The drive head of a laboratory rotary evaporator hangs from a hinge. A hand-turned spindle below the hinge sets its angle. This part links spindle and head.

- Spindle: M6 × 1, stainless steel. It crosses the part's pivot axis squarely, midway between two eyes on the head.
- Eyes: aluminium, bored 12.02 mm in line, each 7.5 mm wide, 14 mm apart, open at their outer ends. The part turns in them as the angle changes.
- Travel: 18 mm along the spindle. Two stops on the spindle, 30 mm apart, strike the part itself.
- Load along the spindle: 300 N. This takes the whole 60 N head as hanging 172 mm from the hinge, against a lever of 35 mm: 60 × 172 / 35 = 295 N.
- The head must stay put when the knob is released.
- Wiped with ethanol.
- 800 a year.

One piece can be both nut and pivot: a round barrel that turns in the eyes, with the spindle's thread tapped across its middle.

The barrel is 11.96 mm across, which leaves 0.06 mm of play in the eyes. That diameter also sets the travel, since 30 mm between stops less 12 leaves 18. At 28 mm long it sits 7 mm deep in each eye and ends 0.5 mm inside their outer faces. The pressure there is 300 / (2 × 12 × 7) = 1.8 MPa.

The M6 × 1 thread runs right through, so about 12 turns share the load. Its lead angle is 3.4°, low enough for friction to hold the head.

I chose C360 brass because it runs on a stainless thread without seizing and turns quickly from bar. The cross hole is drilled and tapped afterwards. Chamfers of 0.5 mm lead the ends into the eyes.

The model, in OpenSCAD:

```openscad
// Tilt nut.

$fn = 96;

BARREL_D = 12;
BARREL_L = 28;
TAP_D = 6;  // M6, right through the barrel

module barrel() {
    rotate_extrude()
        polygon([
            [0, -BARREL_L / 2],
            [BARREL_D / 2 - 0.5, -BARREL_L / 2],
            [BARREL_D / 2 - 0.02, -BARREL_L / 2 + 0.5],
            [BARREL_D / 2 - 0.02, BARREL_L / 2 - 0.5],
            [BARREL_D / 2 - 0.5, BARREL_L / 2],
            [0, BARREL_L / 2]
        ]);
}

difference() {
    barrel();
    rotate([0, 90, 0])
        cylinder(d = TAP_D, h = BARREL_D + 2, center = true);
}
```
